People who reach into the machine must see that the motor's housing gets hot, up to about 100 °C. Design the blank for a triangular warning sign on top of the painted aluminium housing. The flat there is 33 mm wide and runs 60 mm back from the housing's front face to a cable outlet; the sign's centre lies 20 mm behind that face and 1 mm off the middle. It must stay on through wiping and heat, and 10,000 are needed a year.

The sign has only to stick to a flat, so it is self-adhesive PET film, 0.15 thick, cut on a steel-rule die. The film is yellow, but a plain yellow triangle wouldn't tell anyone that the housing is hot. So before it is cut, the film is printed in black, in an ink that withstands wiping and 100 °C, with the border and symbol of the hot-surface sign, ISO 7010 W017, sized to fill the 19 mm triangle.

The triangle has 19 mm sides before its corners are rounded to R1. That makes it about 17.5 wide across the housing, so more than 6 mm of flat remains on each side even with the 1 mm offset. No edge reaches the rounded lobes, where film would lift. The rounded corners also give a wiping cloth less to catch than sharp points would.

CAD program (FreeCAD, mm):

```python
"""Warning label."""

import FreeCAD as App
import Part
from FreeCAD import Vector
from math import cos, radians, sin, sqrt

WARNING_SIDE = 19
FILM_T = 0.15  # yellow, printed in black with the hot-surface sign, ISO 7010 W017, before it is cut


def polar(r, angle):
    return r * cos(radians(angle)), r * sin(radians(angle))


WARNING_OUTLINE = [Vector(*polar(WARNING_SIDE / sqrt(3), a), 0) for a in (0, 120, 240)]

wire = Part.makePolygon(WARNING_OUTLINE + WARNING_OUTLINE[:1])
label = Part.Face(wire).extrude(Vector(0, 0, FILM_T))
corners = [e for e in label.Edges if e.BoundBox.ZLength > FILM_T / 2]
label = label.makeFillet(1, corners)

result = label
Part.show(result)
```
